A 115 g toy robot spins upside down on its helmet, which is split into a front and a back. This is the back. Heights (z) are from the foot of the neck; y is backward from the spine.

- Crown: a ball of 30 mm radius, centred on the spine at z 5.1. The figure turns on it, so there must be no step at the seam.
- Seam at y 1. Half width there is 11.9 mm at z 18 and 13.1 at z 28.2, then slopes in toward 8.0 at z 34.9, until the ball cuts it off.
- Above z 18 the front shell has a lip 0.6 mm past the seam, its outer face 0.75 mm below the surface.
- It plugs by hand into a level 7.3 mm bore at z 15. The mouth is at y 5.3, and 5 mm of depth is free.
- It clears ears of 5.1 mm radius at z 11.5.
- Smoke-clear; falls from 0.8 m.
- 50,000 a year.

The crown is a bearing surface, so I shape it first: the outside is cut by the 30 mm ball and runs straight on from the front shell. At the seam a rebate, 0.7 mm under the surface and 0.65 mm deep, takes the front's lip with 0.05 mm of play. The lip keeps both shells level, where a plain butt joint could leave an edge for the figure to trip on.

The rest is a 1.4 mm shell in polycarbonate, clear and tough enough for a part that lands first. It is cut away round the ears with 0.15 mm of play.

One hollow peg grows from the inside of the shell to the bore and enters it by 4.8 mm. Its end is split into two fingers with pads 0.15 mm outside the bore, so friction holds it. Polycarbonate needs soft fingers, so the split starts 6.2 mm behind the pads, well outside the bore.

All of it draws backward from the seam. The mould needs no side slides. The peg's core pin draws first, so that the fingers can bend in, and the cavity is polished.

The model, in CadQuery:

```python
"""Helmet back."""

from math import radians, tan
import cadquery as cq

PITCH = 10
MOUTH_D = 8
BORE_D = 7.3
PEG_D, PEG_L, PEG_HOLLOW = 7.2, 4.8, 5  # the shank slides in the bore
PRELOAD = 0.15  # each finger's pad stands so far outside the bore, and is drawn free
PAD_R, PAD_AT, PAD_L, PAD_RAMP, PAD_LEAD = 3.55, 3.2, 0.4, 0.8, 9
SPLIT_W, SPLIT_DRAFT = 1.8, 2
LONG_SPLIT = 6.2  # this peg's split starts LONG_SPLIT behind its pads
LEAD = 0.3  # lead-in chamfer
DRAFT, FINE_DRAFT, SHUT_DRAFT = 1, 0.55, 3
HEAD_WALL = 1.4
HEAD_MIDDLE = 17
CROWN_R, CROWN_Z = 30, 35.1  # the crown is a ball about a point on the spine, on which the figure stays up while the gyroscope in its torso runs above 4,400 rpm
CREST_DOME = 0.9
SEAM_Y = 1  # the seam lies just behind the spine
LAP_L, LAP_AT, LAP_PLAY, LAP_FOOT = 0.6, 0.7, 0.05, 18  # a lip on the front shell lies in a rebate of the back one, so that the crown has no step
CREST_PLANE = (5.6, 0, 0.07)  # half width = a - b |y| + c z, with y from the seam
CHEEK_PLANE = (9.6, 0.06, 0.125)
BACK_CREST = [(0, 34.9), (4.5, 33.8), (8, 30.4), (10.3, 25), (11.3, 18), (11.3, 11), (11.1, 8)]  # |y| from the seam, z
BACK_CHEEK = [(0, 28.2), (2.8, 27.7), (5.4, 25.9), (7.1, 22.5), (8, 17.5), (8.6, 11), (8.7, 8)]
NAPE_LINE = [(25, 9.9), (SEAM_Y, 11.3)]
HEAD_PEG_Z, HELMET_PEG_L, HEAD_PLAY = 15, 13, 0.15
EAR_Z = 11.5
EAR_R = 5.1
TOWER_Y = 5.3


def slope(angle):
    return tan(radians(angle))


def turned(points):
    """An outline of (radius, z) points turned about z."""
    return cq.Workplane("XZ").polyline(points).close().revolve(360, (0, 0), (0, 1))


def pads(at):
    """A peg's tip: two pads, toward +y and -y, each with a ramp behind and a long lead-in."""
    r, tip = PAD_R, at + PEG_L - PAD_AT
    out, nose = BORE_D / 2 + PRELOAD - r, r - (tip - LEAD - at - PAD_L) * slope(PAD_LEAD)
    pad = turned([(0, at - 2 * PAD_RAMP), (r - 2 * out, at - 2 * PAD_RAMP), (r, at), (r, at + PAD_L), (nose, tip - LEAD), (nose - LEAD, tip), (0, tip)])
    return pad.translate((0, -out, 0)).union(pad.translate((0, out, 0)))


def core_pin(length, root, foot):
    """The hollow of a peg, from its tip down to foot, with the split between its fingers."""
    r = PEG_HOLLOW / 2
    hollow = turned([(0, foot), (r - (length - foot) * slope(FINE_DRAFT), foot), (r, length), (0, length)])
    w, knee = SPLIT_W / 2, root + SPLIT_W / 2
    tip = w + (length - knee) * slope(SPLIT_DRAFT)
    gap = (
        cq.Workplane("YZ")
        .moveTo(-w, knee)
        .threePointArc((0, root), (w, knee))
        .lineTo(tip, length)
        .lineTo(-tip, length)
        .close()
        .extrude(MOUTH_D / 2 + LEAD, both=True)
    )
    return hollow.union(gap)


def half_width(plane, y, z):
    return plane[0] - plane[1] * abs(y) + plane[2] * z


def helmet_body(inset=0):
    """The back of the helmet: a crest, a bevel on each side of it, and flat cheeks."""
    crest, cheek = BACK_CREST, BACK_CHEEK
    past = 1 + inset  # it runs on past the seam
    ridge = [(y, z + CREST_DOME * max(0, z - HEAD_MIDDLE) / (crest[0][1] - HEAD_MIDDLE)) for y, z in crest]
    sections = []
    for side, points, plane, inward, across in (
        (-1, cheek, CHEEK_PLANE, 0.4, 1),
        (-1, crest, CREST_PLANE, 1, 0.4),
        (0, ridge, CREST_PLANE, 1, 0),
        (1, crest, CREST_PLANE, 1, 0.4),
        (1, cheek, CHEEK_PLANE, 0.4, 1),
    ):
        def spot(y, z):
            return cq.Vector(side * (plane[0] - plane[1] * y + plane[2] * z - across * inset), SEAM_Y + y, z)

        moved = [cq.Vector(y, z, 0) - cq.Vector(y, z - HEAD_MIDDLE, 0).normalized() * (inward * inset) for y, z in points]
        moved = [cq.Vector(-past, moved[0].y + past * slope(SHUT_DRAFT), 0), *moved[1:-1], moved[-1] - cq.Vector(0, inset, 0)]
        rim = [spot(p.x, p.y) for p in moved]
        ways = [spot(1, -slope(DRAFT)) - spot(0, 0), rim[-1] - rim[-2]]
        corner = spot(-past, moved[-1].y)
        sections.append(cq.Wire.assembleEdges([
            cq.Edge.makeSpline(rim, tangents=ways),
            cq.Edge.makeLine(rim[-1], corner),
            cq.Edge.makeLine(corner, rim[0]),
        ]))
    left, middle, right = [
        cq.Workplane(obj=cq.Solid.makeLoft(run)) for run in (sections[:2], sections[1:4], sections[3:])
    ]
    crown = cq.Workplane("YZ", origin=(0, 0, CROWN_Z - CROWN_R)).sphere(CROWN_R - inset)
    return left.union(middle).union(right).intersect(crown)


def helmet_trim():
    """The side view of the shell: it ends at the seam, above the nape, and round the ear."""
    r = EAR_R + HEAD_PLAY
    return (
        cq.Sketch()
        .polygon([*NAPE_LINE, (SEAM_Y, 40), (25, 40), NAPE_LINE[0]])
        .push([(0, EAR_Z)])
        .circle(r, mode="s")
        .push([(0, EAR_Z - PITCH / 2)])
        .rect(2 * r - 0.02, PITCH, mode="s")
        .reset()
        .clean()
    )


def lap(inset, foot, length):
    """What lies inset under the helmet's outside at the seam, above foot, drawn back by length."""
    low, cheek, crest = foot - inset, BACK_CHEEK[0][1], BACK_CREST[0][1]
    side = [(half_width(CHEEK_PLANE, 0, low), low), (half_width(CHEEK_PLANE, 0, cheek), cheek), (half_width(CREST_PLANE, 0, crest), crest), (0, 40)]
    step = (
        cq.Workplane("XZ", origin=(0, SEAM_Y, 0))
        .polyline([*side, *[(-x, z) for x, z in side[-2::-1]]])
        .close()
        .offset2D(-inset, "intersection")
        .extrude(-length, taper=SHUT_DRAFT)
    )
    crown = (
        cq.Workplane("XZ", origin=(0, SEAM_Y, CROWN_Z - CROWN_R))
        .circle(CROWN_R - inset)
        .extrude(-length, taper=SHUT_DRAFT)
    )
    return step.intersect(crown)


def helmet_peg_place():
    """The mouth of the neck piece's socket, with z into it and the pads to the sides."""
    return cq.Location(cq.Plane(origin=(0, TOWER_Y, HEAD_PEG_Z), xDir=(0, 0, 1), normal=(0, -1, 0)))


def helmet_peg():
    """A long hollow peg from the shell's inside to the neck piece's socket, with long fingers."""
    side = [(PEG_D / 2 - z * slope(FINE_DRAFT), z) for z in (-HELMET_PEG_L, PAD_AT + PAD_L / 2)]
    tube = (
        turned([(0, -HELMET_PEG_L), *side, (0, PEG_L - LEAD)])
        .union(pads(PAD_AT))
        .cut(core_pin(PEG_L, PAD_AT - LONG_SPLIT, -HELMET_PEG_L))
    )
    return cq.Workplane(obj=tube.val().moved(helmet_peg_place())).intersect(helmet_body(HEAD_WALL / 2))


shell = (
    helmet_body()
    .cut(helmet_body(HEAD_WALL))
    .intersect(cq.Workplane("YZ").placeSketch(helmet_trim()).extrude(2 * PITCH, both=True))
    .cut(lap(LAP_AT, LAP_FOOT - HEAD_PLAY, LAP_L + LAP_PLAY))
    .union(helmet_peg())
)

result = shell
```
